- Locks a drone's folding arm open, by hand and often in wet gloves. It can't be allowed to get lost.
- Datum: the hinge bolt's plane; x outward along the arm.
- Stub: two half-rounds, one on the frame and one on the arm, together form an M48 x 4 outside thread from x = 26 to 58, ending in a flat face.
- Hinge lugs stand out beside the stub up to x = 20.
- Tube: 35 mm across, running out of the stub's end. When unlocked, the sleeve parks anywhere on it and must stay put while the machine is driven.
- Load: the two halves are pried apart by 111 N m of arm bending. Tightening by hand, about 5 N m.
- Dust, pesticide mist, daily rinsing.
- 12,000 a year.

The sleeve has to hold two half-rounds together all the way round, so it is a closed ring with 26 mm of M48 x 4 thread, six and a half turns. Outside the thread 3 mm of metal remain.

Behind the thread comes a 6 mm relief for the tool, then a 12 mm web bored to 35.2 mm. The web slides on the tube, so the sleeve is captive, and it stops on the stub's end face with the mouth at x = 26, clear of the lugs.

A groove in the web holds an O-ring of 2 mm section in 1.65 mm of room. Its squeeze keeps the parked sleeve from sliding.

Fourteen ribs, 1.5 mm high, give wet gloves a grip. Milling them would add an operation to each of 12,000 pieces, so the ribs come with an extruded 6061-T6 bar. Each length is sawn, bored and threaded, then tumbled to blunt the ribs and anodised. Beyond the web the bore opens again to save mass.

CAD program (OpenSCAD, mm):

```openscad
// Lock sleeve. Along z, with its threaded mouth at z = 0. Its web slides on the tube, carries the O-ring and stops on the stub.

$fn = 180;
eps = 0.01;

THREAD_D = 48;

SLEEVE_D = 54;
SLEEVE_L = 58;
SLEEVE_RIB = 1.5;
SLEEVE_RIBS = 14;
SLEEVE_PLAIN = 8;

SLEEVE_POCKET = 32;
SLEEVE_RELIEF = 6;
SLEEVE_WEB = 12;
SLEEVE_BORE = 35.2;

SLEEVE_RING_D = 38.3;
SLEEVE_RING_L = 2.65;
SLEEVE_RING_AT = 5;

r = SLEEVE_D / 2;
thread = THREAD_D / 2;
guide = SLEEVE_BORE / 2;
plain = SLEEVE_L - SLEEVE_PLAIN;
ring_z = SLEEVE_POCKET + SLEEVE_RING_AT;

// Revolves a list of [radius, z] about Z.
module turned(profile) {
    rotate_extrude() polygon(profile);
}

// The fluted extrusion's section.
module sleeve_section() {
    pitch = 360 / SLEEVE_RIBS;
    tooth = [
        [r, -0.5],
        [r, -0.29],
        [r + SLEEVE_RIB, -0.19],
        [r + SLEEVE_RIB, 0.19],
        [r, 0.29]
    ];
    polygon([
        for (k = [0 : SLEEVE_RIBS - 1], t = tooth)
            t[0] * [cos((k + t[1]) * pitch), sin((k + t[1]) * pitch)]
    ]);
}

// Plain, chamfered end.
module plain_end() {
    turned([
        [r + 3, plain],
        [r - 0.5, plain],
        [r - 0.5, SLEEVE_L - 1],
        [r - 1.5 - eps, SLEEVE_L + eps],
        [r + 3, SLEEVE_L + eps]
    ]);
}

// Threaded pocket, relief, web bore with its O-ring groove, and rear pocket.
module bore() {
    turned([
        [0, -eps],
        [thread + 0.5 + eps, -eps],
        [thread, 0.5],
        [thread, SLEEVE_POCKET - SLEEVE_RELIEF],
        [thread + 0.2, SLEEVE_POCKET - SLEEVE_RELIEF],
        [thread + 0.2, SLEEVE_POCKET],
        [guide + 0.5, SLEEVE_POCKET],
        [guide, SLEEVE_POCKET + 0.5],
        [guide, ring_z],
        [SLEEVE_RING_D / 2, ring_z],
        [SLEEVE_RING_D / 2, ring_z + SLEEVE_RING_L],
        [guide, ring_z + SLEEVE_RING_L],
        [guide, SLEEVE_POCKET + SLEEVE_WEB],
        [thread, SLEEVE_POCKET + SLEEVE_WEB],
        [thread, SLEEVE_L + eps],
        [0, SLEEVE_L + eps]
    ]);
}

module sleeve() {
    difference() {
        linear_extrude(SLEEVE_L) sleeve_section();
        plain_end();
        bore();
    }
}

sleeve();
```
